We need the lower half of a cryovial box, 200,000 a year. Heights are from its underside, positions from its centre.

- **Lid:** lands at 26.1 mm on a 133 mm square rim, the corner at -X, +Y bevelled 5.5 mm. Its ceiling is at 51.1 mm; 45 mm vials stand between.
- **Lift-out PC grid:** 129.7 mm square at 26.1 mm, the same corner bevelled 4.5 mm, narrowing 1 degree a side to a 1 mm wide foot at 4.1 mm. Webs cross at 14.2 mm pitch, the nearest 7.1 mm off centre.
- **Grid's pockets:** in its ±X faces at Y ±35.5, 9 mm long, 0.55 mm deep at 11.95 to 12.65 mm, flanks 45 degrees below and 15 above.
- **Gate marks:** 0.5 mm proud on its ±Y faces at X ±21.3, above 24.3 mm.

The grid is pressed in with 100 N, holds against 30 N and comes out by hand. A stack adds up to 60 N. Liquid nitrogen must drain; the autoclave reaches 121 °C. Moulds have no inside moving cores.

The grid must snap in, stand clear of the floor and come out for washing. I injection mould the base in white PC, which stands the autoclave and shrinks with the grid.

- **Shell:** 1.4 mm walls with 1 degree of draft follow the grid at 0.25 mm. The floor is 1.1 mm, with the gate mark sunk in a dimple.
- **Support:** eight ribs rise 3 mm to the grid's foot. With 11 mm² under its outer wall alone, 100 N gives less than 9 MPa.
- **Hooks:** four, 8 mm long, stand 0.75 mm off the wall and so catch by 0.5 mm. Blades through the floor form their lower ramps, so no inside core moves.
- **Release:** thumb notches in the two hooked walls let a user bow them outward.
- **Drainage:** four 5 mm holes under web crossings, four edge slots and the hook openings.
- **Gate marks:** four reliefs, 0.4 mm deep and open to the rim, leave 0.65 mm.

The part in CadQuery (millimetres):

```python
"""Base."""

import math
import cadquery as cq

SIZE, INSIDE_H = 133, 50  # cryobox
WALL, FLOOR = 1.4, 1.1
TRAY_H = INSIDE_H / 2 + FLOOR  # closed, 0.2 over the cryobox's 52: a floor of 1 fills only at the press's limit
DRAFT, FINE_DRAFT = 1, 0.5
CORNER_R, EDGE_R = 2.5, 1.5
INNER_CORNER_R, INNER_EDGE_R = 1.2, 0.5
LEAD_IN = 0.5  # inside the rim
BEVEL = 5.5  # keys the corner at -X, +Y
NOTCHED, PLAIN = (0, 180), (90, 270)  # the walls of a tray
NOTCH_W, NOTCH_H = 26, 2.7  # thumb notch in two opposite rims
VENT_D = 5
SLOT_L, SLOT_W, SLOT_AT = 38, 1.5, 62.5  # warp relief
RIB_T = 1.4
RIB_OUT = 2.5
DIMPLE_D, DIMPLE_H = 4, 0.2  # sinks the base's gate mark
RELIEF, RELIEF_L, RELIEF_H = 0.4, 6, 1.8  # four pockets inside the base's rim clear the grid's gate marks
HOOK_L, HOOK_LAND, HOOK_Z = 8, 0.6, 12
CATCH = 0.5
PUSH_IN, PULL_OUT = 15, 45  # the ramps' angles
DRAIN_W, SHUT_OFF = 2.2, 3  # the opening under each hook, and the draft where steel meets steel
PITCH = 14.2
PLAY = 0.25  # a side, between the grid and the wall
DRAIN_GAP = 3  # between the floor and the webs
RIB_AT = 1.5 * PITCH
GATE_AT = 1.5 * PITCH  # the grid is gated at the ends of two webs
HOOK_AT = DRAIN_AT = 2.5 * PITCH
POCKET_L = HOOK_L + 4 * PLAY
GRID_Z = FLOOR + DRAIN_GAP


def slope(angle):
    return math.tan(math.radians(angle))


def facing_down(z):
    """Turned over about the diagonal through the bevel."""
    return cq.Workplane(cq.Plane(origin=(0, 0, z), xDir=(0, -1, 0), normal=(0, 0, -1)))


def keyed(size, radius):
    """A square whose bevel keeps the same distance from the rim as its sides."""
    return (
        cq.Sketch()
        .rect(size, size)
        .vertices("<(1,-1,0)")
        .chamfer(BEVEL - (SIZE - size) * (1 - math.sqrt(0.5)))
        .reset()
        .vertices()
        .fillet(radius)
        .reset()
    )


def on_wall(z, inward=0):
    """A point of a section through a tray's +X wall, from its inner face."""
    return SIZE / 2 - WALL - (TRAY_H - z) * slope(DRAFT) - inward, z


def bar(section, length):
    return cq.Workplane("XZ").polyline(section).close().extrude(length / 2, both=True)


def pairs(feature, at, walls):
    """A feature of the +X wall, twice on each of those walls."""
    pattern = cq.Workplane()
    for wall in walls:
        for y in (-at, at):
            pattern = pattern.union(feature.translate((0, y, 0)).rotate((0, 0, 0), (0, 0, 1), wall))
    return pattern


def ribs(top, ramp=0):
    """Eight tapered ribs that rise from the floor; their ends slope down from the wall by ramp."""
    reach = RIB_OUT + RIB_T
    section = [on_wall(top), on_wall(top - ramp, reach), on_wall(FLOOR, reach), on_wall(FLOOR, -WALL / 2)]
    rib = (
        cq.Workplane(origin=(SIZE / 2 - WALL, 0, FLOOR))
        .slot2D(2 * RIB_OUT + RIB_T, RIB_T)
        .extrude(top, taper=FINE_DRAFT)
        .intersect(bar(section, 2 * RIB_T))
    )
    return pairs(rib, RIB_AT, NOTCHED + PLAIN)


def tray_outside():
    return (
        facing_down(TRAY_H)
        .placeSketch(keyed(SIZE, CORNER_R))
        .extrude(TRAY_H, taper=DRAFT)
        .faces("<Z")
        .edges()
        .fillet(EDGE_R)
    )


def tray(holes_at):
    """The shell of base and lid."""
    room = (
        facing_down(TRAY_H)
        .placeSketch(keyed(SIZE - 2 * WALL, INNER_CORNER_R))
        .extrude(TRAY_H - FLOOR, taper=DRAFT)
        .faces("<Z")
        .edges()
        .fillet(INNER_EDGE_R)
    )
    lead_in = (
        facing_down(TRAY_H)
        .placeSketch(keyed(SIZE - 2 * (WALL - LEAD_IN), INNER_CORNER_R + LEAD_IN))
        .extrude(2 * LEAD_IN, taper=45)
    )
    notches = (
        cq.Workplane("YZ", origin=(0, 0, TRAY_H))
        .polyline([
            (-NOTCH_W / 2, 0),
            (NOTCH_W / 2, 0),
            (NOTCH_W / 2 - NOTCH_H, -NOTCH_H),
            (-NOTCH_W / 2 + NOTCH_H, -NOTCH_H),
        ])
        .close()
        .extrude(SIZE, both=True)
    )
    vents = cq.Workplane().rarray(2 * holes_at, 2 * holes_at, 2, 2).circle(VENT_D / 2).extrude(FLOOR)
    slots = cq.Workplane().polarArray(SLOT_AT, 0, 360, 4).slot2D(SLOT_L, SLOT_W, 90).extrude(FLOOR)
    return tray_outside().cut(room).cut(lead_in).cut(notches).cut(vents).cut(slots)


def hooks(length, play=0):
    """The base's hooks; with play, the pockets that take them."""
    out, low, top = PLAY + CATCH + play, HOOK_Z - play, HOOK_Z + HOOK_LAND + play
    run = out + WALL / 2
    section = [on_wall(low, out), on_wall(low - run / slope(PULL_OUT), out - run), on_wall(top + run / slope(PUSH_IN), out - run), on_wall(top, out)]
    return pairs(bar(section, length), HOOK_AT, NOTCHED)


def drains():
    """The way from the base's underside up to each hook's lower ramp, which the mould's steel takes."""
    wall = on_wall(HOOK_Z)[0]
    sections = []
    for z in (0, HOOK_Z):
        spread = (HOOK_Z - z) * slope(SHUT_OFF)
        width = DRAIN_W + spread
        x = wall + (HOOK_Z - z) * slope(FINE_DRAFT) - width / 2
        sections.append(cq.Workplane(origin=(x, 0, z)).rect(width, POCKET_L + 2 * spread).val())
    drain = cq.Workplane(obj=cq.Solid.makeLoft(sections, True))
    return pairs(drain, HOOK_AT, NOTCHED)


def reliefs():
    """Open to the rim, so they need no undercut; below, they run out in a ramp that drains."""
    low = TRAY_H - RELIEF_H
    section = [on_wall(TRAY_H, RELIEF), on_wall(low - 6 * RELIEF, RELIEF), on_wall(low, -RELIEF), on_wall(TRAY_H, -RELIEF)]
    return pairs(bar(section, RELIEF_L), GATE_AT, PLAIN)


def dimple(z, d):
    return cq.Workplane(origin=(0, 0, z)).circle(d / 2).extrude(DIMPLE_H, taper=45)


base = (
    tray(DRAIN_AT)  # its holes lie under web crossings, where no vial stands
    .union(ribs(GRID_Z))  # they carry the grid
    .cut(drains())
    .union(hooks(HOOK_L))
    .cut(reliefs())
    .union(dimple(FLOOR, DIMPLE_D + FLOOR))  # the floor keeps its thickness over the dimple
    .cut(dimple(0, DIMPLE_D))
)

result = base
```
